Inside a torch lifter a slide moves up and down, and this part reaches from its front face down to the torch holder; one goes in each of 12 machines a year. From the middle of the slide's face, which is 48 mm wide and 44 mm high, four M5 screws sit 19 mm to either side and 15 mm above and below, and the holder's flat top lies 238 mm down, with two M6 screws from below 7 mm to either side. The part passes a notch 36 mm wide in the lifter's floor, whose top comes within 34 mm below the slide's middle at the lowest point. A cover is 24 mm ahead of the slide's face, and screw heads need 5 mm of that. The torch lets go at 35 N from any side, 436 mm down.

It is a flat bar with a broad head, so I cut the outline by laser from 15 mm 6061 plate. That keeps the moving weight low and leaves 4 mm between screw heads and cover.

The head is 52 mm wide for the four 5.5 mm holes. Below it the bar narrows to 28 mm, which leaves 4 mm on each side in the notch. The taper ends 32 mm below the slide's middle, so the broad part stays 2 mm above the floor at the lowest point.

The neck there is the weak section: 35 N x 404 mm on 28 x 15 mm gives 14140/1050 = 13 MPa. The bar is chosen for stiffness and for its foot, where two M6 threads, 18 mm deep, need the thickness.

A laser edge is not square enough to set the torch upright, so the foot is milled.

The part in OpenSCAD (millimetres):

```openscad
/* Ram. The origin is level with the middle of the slide's face, but halfway through the bar's thickness, 7.5 ahead of that face; z points up and y toward the slide. */

$fn = 96;

BOTH = [-1, 1];
CLEAR_5 = 5.5;
BLOCK_HOLES = [30, 38];
SLIDE = [48, 40, 44];
SLIDE_Z = 868;
RAM_W = 28;
RAM_T = 15;
ARM_Z = 618;
ARM_T = 12;
ARM_SCREWS = 14;
RING_Z = ARM_Z + ARM_T;
eps = 0.01;

// The whole of an outline that is symmetric about x = 0.
function mirrored(half) = concat(
    half,
    [for (i = [len(half) - 1 : -1 : 0]) [-half[i][0], half[i][1]]]
);

foot = RING_Z - SLIDE_Z;
x = SLIDE[0] / 2 + 2;
z = SLIDE[2] / 2;

module ram() {
    difference() {
        rotate([90, 0, 0])
            linear_extrude(height = RAM_T, center = true)
                polygon(mirrored([[RAM_W / 2, foot], [RAM_W / 2, -z - 10], [x, -z], [x, z]]));

        for (i = BOTH, j = BOTH)
            translate([i * BLOCK_HOLES[1] / 2, 0, j * BLOCK_HOLES[0] / 2])
                rotate([90, 0, 0])
                    cylinder(d = CLEAR_5, h = RAM_T + 2 * eps, center = true);

        for (i = BOTH)
            translate([i * ARM_SCREWS / 2, 0, foot - eps])
                cylinder(d = 6, h = 18 + eps);
    }
}

ram();
```
